The plate ties a gearmotor to the bearing block of a camera head's tilt or roll joint, clamps the 37 mm bearing in the block, and closes the belt's cover; 20 a year, splashed by rain, with 10.4 N m peak at the joint. From the joint's axis, x toward the motor: four M4 block screws at radius 25 on the axes, 4 mm dowels at radius 25, 22° and 202°, and the motor at x = 71.35, with a 16 mm pilot and M3 screws 13 mm from its centre at 0° and ±90°, which must move 1 mm each way to tension the belt. Cover screws stand at radius 46 at 90°, 180° and 270°, motor cap screws 15 mm beyond the motor at y = ±15, gyro screws at radius 42 at 35° and 65°, and an encoder head at radius 28, 135°, with two M2 screws 13 mm apart, square to the radius; the belt runs out to radius 39.

Everything lies in one plane, so this is a flat 4 mm plate of 6061, cut by laser. The small, tapped and reamed holes follow in a jig. Both joints take the same plate but for the gyro holes, which are drilled only in the roll joint's. On the tilt joint they would stand open beside the block, and rain would get through two 3.4 mm holes into the belt's cover. The program builds the roll joint's plate, and with JOINT set to "tilt" the other.

The outline is a drum of 51 mm radius, drawn out to a square end 22 mm beyond the motor. The drum leaves room for the cover's screw posts outside the belt.

A 34 mm hole lets the shaft through and leaves a 1.5 mm lip on the 37 mm bearing, which clamps its outer ring.

Motor torque goes through the dowels: 10.4 N m over 50 mm is 208 N each. The belt's pull comes on top: 10.4 N m at its pitch radius of 38.2 mm is 272 N, in the worse sense of turning at 47° to the dowels' line. The dowel in the round hole takes all 184 N of it along that line and half of the 200 N across; with the 208 N, which also act across, that makes 360 N, or 22 MPa on 4 × 4 mm, and somewhat more with the tension left in the slack run. 6061-T6 yields near 275 MPa. One hole is round. The other is a slot along the line between them, so small errors in spacing do not jam the plate. The slot is 4.02 mm wide, like the round hole, and milled, as the laser does not hold that width. At 4.2 mm it would leave its dowel 0.2 mm of play, and only the screws' friction would keep the plate from rocking by 0.2° when the torque reverses; the 0.02 mm at each dowel allows under 0.05°. Pilot and motor screws sit in slots with 2 mm of travel, to tension the belt.

The part in CadQuery (millimetres):

```python
"""Drive plate."""

import math
import cadquery as cq

CLEAR = {2: 2.4, 2.5: 2.9, 3: 3.4, 4: 4.5, 5: 5.5}
DOWEL_FREE = 4.02
DOWEL_SLOT = (5, DOWEL_FREE)  # of a plate's second dowel, along the line of the two; milled
MOTOR_PILOT = 16
MOTOR_PCD = 26
SEAT_LIP_D = 34
PLATE_PCD = 50
PLATE_DOWEL_ANGLE = 22
BELT_PITCH = 3
WHEEL_TEETH = 80
PULLEY_TEETH = 16
HEAD_BELT = 100
PLATE_T = 4
DRIVE_R = 51
LOBE = 22
COVER_SCREW = 46
MOTOR_ANGLE = 50
TENSION = 1
CAP_SCREW = 15
READER_AT = 28
READER_ANGLE = 135
READER_SCREW = 6.5
GYRO_PCD = 84
GYRO_ANGLES = (MOTOR_ANGLE - 15, MOTOR_ANGLE + 15)
JOINT = "roll"  # or "tilt", whose plate has no gyro holes, as they would let rain in


def polar(r, angle):
    return r * math.cos(math.radians(angle)), r * math.sin(math.radians(angle))


def circle_of(pcd, angles=(45, 135, 225, 315)):
    return [polar(pcd / 2, a) for a in angles]


def pitch_radius(teeth):
    return teeth * BELT_PITCH / (2 * math.pi)


def belt_span(teeth):
    """Distance between the shafts at which a belt of so many teeth is taut."""
    big, small, span = pitch_radius(WHEEL_TEETH), pitch_radius(PULLEY_TEETH), 100
    for _ in range(30):
        a = math.asin((big - small) / span)
        span = (teeth * BELT_PITCH - big * (math.pi + 2 * a) - small * (math.pi - 2 * a)) / (2 * math.cos(a))
    return span


HEAD_SPAN = belt_span(HEAD_BELT)
SQUARE = (0, 90, 180, 270)
BRACKET_SCREWS = circle_of(MOTOR_PCD, (90, 180, 270))

READER_PLACE = cq.Location((0, 0, 0), (0, 0, 1), READER_ANGLE)
READER_HOLES = [
    (READER_PLACE * cq.Location((READER_AT, y, 0))).toTuple()[0][:2] for y in (READER_SCREW, -READER_SCREW)
]
GYRO_SCREWS = circle_of(GYRO_PCD, GYRO_ANGLES)
PLATE_DOWELS = circle_of(PLATE_PCD, (PLATE_DOWEL_ANGLE, PLATE_DOWEL_ANGLE + 180))
COVER_SCREWS = circle_of(2 * COVER_SCREW, (90, 180, 270))
CAP_SCREWS = [(HEAD_SPAN + CAP_SCREW, s * CAP_SCREW) for s in (1, -1)]


def motor_screws(span):
    """Beside and beyond the pulley, where the belt leaves them free."""
    return [(span - x, y) for x, y in BRACKET_SCREWS]


def plate_openings(span):
    """Shaft hole, fixing holes, and the slots in which the motor slides to tension the belt."""
    pilot = MOTOR_PILOT + 0.2
    return (
        cq.Workplane("XY")
        .circle(SEAT_LIP_D / 2)
        .pushPoints(circle_of(PLATE_PCD, SQUARE))
        .circle(CLEAR[4] / 2)
        .pushPoints(PLATE_DOWELS[:1])
        .circle(DOWEL_FREE / 2)
        .pushPoints(PLATE_DOWELS[1:])
        .slot2D(*DOWEL_SLOT, PLATE_DOWEL_ANGLE)
        .pushPoints(READER_HOLES)
        .circle(1)
        .pushPoints([(span, 0)])
        .slot2D(2 * TENSION + pilot, pilot)
        .pushPoints(motor_screws(span))
        .slot2D(2 * TENSION + CLEAR[3], CLEAR[3])
        .extrude(-PLATE_T)
        # the far screw's slot opens into the pilot's
        .pushPoints([(span, 0)])
        .rect(MOTOR_PCD / 2, CLEAR[3], centered=(False, True))
        .extrude(-PLATE_T)
    )


LOBE_CORNER = (HEAD_SPAN + LOBE - 6, LOBE - 6)
FLANK_ANGLE = math.degrees(
    math.atan2(LOBE_CORNER[1], LOBE_CORNER[0]) + math.acos((DRIVE_R - 6) / math.hypot(*LOBE_CORNER))
)


def drive_outline():
    """Drum round the wheel, drawn out to a square end round the motor."""
    r, corner, (x, y), flank = DRIVE_R, 6, LOBE_CORNER, FLANK_ANGLE

    def round_corner(s, angle):
        dx, dy = polar(corner, s * angle)
        return x + dx, s * y + dy

    return (
        cq.Workplane("XY")
        .moveTo(*polar(r, flank))
        .threePointArc((-r, 0), polar(r, -flank))
        .lineTo(*round_corner(-1, flank))
        .threePointArc(round_corner(-1, flank / 2), round_corner(-1, 0))
        .lineTo(*round_corner(1, 0))
        .threePointArc(round_corner(1, flank / 2), round_corner(1, flank))
        .close()
    )


result = (
    drive_outline()
    .extrude(-PLATE_T)
    .cut(plate_openings(HEAD_SPAN))
    .pushPoints(COVER_SCREWS + CAP_SCREWS + (GYRO_SCREWS if JOINT == "roll" else []))
    .circle(CLEAR[3] / 2)
    .cutBlind(-PLATE_T)
)
```
